Design the hand nut that sets the tilt friction of a table telescope. Its user turns it with finger and thumb.

- It runs on an M4 bolt that cannot turn and stands 7.3 mm out of the outer face of a fork cheek (the datum).
- Between nut and cheek go four disc springs in series, each 8 mm outside, 4.2 mm inside and 0.4 mm thick. Set to 180 N, the stack is 1.9 mm high; pressed flat, 1.6 mm.
- The springs must stay centred and should not be seen as a loose stack.
- The nut must always act through the springs, never directly on the cheek.
- Free space round the bolt: 18 mm in diameter.
- The bolt's end must be covered.
- 600 a year, for dry rooms, with a polished brass look.

180 N on an M4 thread needs about 0.2 x 180 x 4 = 144 N mm. On a 10 mm knob that is some 14 N from each finger, so 10 mm is enough. I turn it from C360 brass bar, with straight knurling 0.2 mm deep over the first 6.5 mm and a smooth rounded end.

A recess of 8.2 mm in the face centres three of the springs and hides most of the stack; the bolt centres the fourth, against the cheek, with 0.2 mm of play in its hole. The recess is 1.2 mm deep, within 0.1 mm. The flat stack is nominally 1.6 mm high, but DIN 2093 lets each spring be 0.06 mm thin, so four can flatten to 1.36 mm. A recess of 1.5 mm would then let an overtightened nut ground on the cheek; one of 1.3 mm, the deepest I allow, still keeps it 0.06 mm off. At the working setting the nut stands 0.7 mm clear.

The bolt then reaches 6.6 mm into the nut, with 5.4 mm of it in thread. I tap to 8.5 mm, which leaves 1.9 mm for tightening as the joint wears. The hole stops at 9.7 mm in a knob 11.5 mm long, so the end is closed.

CAD program (CadQuery, mm):

```python
"""Tilt nut. Z = 0 is its open face, 0.7 mm off the cheek at the working setting; +Z points away from the cheek."""

import cadquery as cq

EDGE = 0.3  # broken edges
KNOB_KNURL = 0.2
KNOB_D, KNOB_H, KNOB_EDGE, KNOB_KNURL_L = 10, 11.5, 1.2, 6.5
TILT_THREAD_D, TILT_THREAD_PITCH = 4, 0.7
NUT_TAP = 8.5
NUT_DRILL = 9.7
NUT_RECESS = 8.2
NUT_RECESS_H = 1.2  # within 0.1; less than the thinnest springs pressed flat, 1.36


def bore(d, depth):
    return cq.Workplane("XY").circle(d / 2).extrude(depth)


def knurl(d, length, depth):
    """Straight flutes at a pitch of about 1."""
    teeth = 2 * round(1.5 * d)
    return (
        cq.Workplane("XY")
        .polarArray(d / 2, 180 / teeth, 360, teeth)
        .polygon(4, 2 * depth)
        .extrude(length)
    )


knob = (
    cq.Workplane("XY")
    .circle(KNOB_D / 2)
    .extrude(KNOB_H)
    .faces(">Z").edges().fillet(KNOB_EDGE)
    .faces("<Z").edges().chamfer(EDGE)
    .cut(knurl(KNOB_D, KNOB_KNURL_L, KNOB_KNURL))
)

nut = (
    knob
    .cut(bore(NUT_RECESS, NUT_RECESS_H))
    .cut(bore(TILT_THREAD_D, NUT_TAP))
    .cut(bore(TILT_THREAD_D - TILT_THREAD_PITCH, NUT_DRILL))
)

result = nut
```
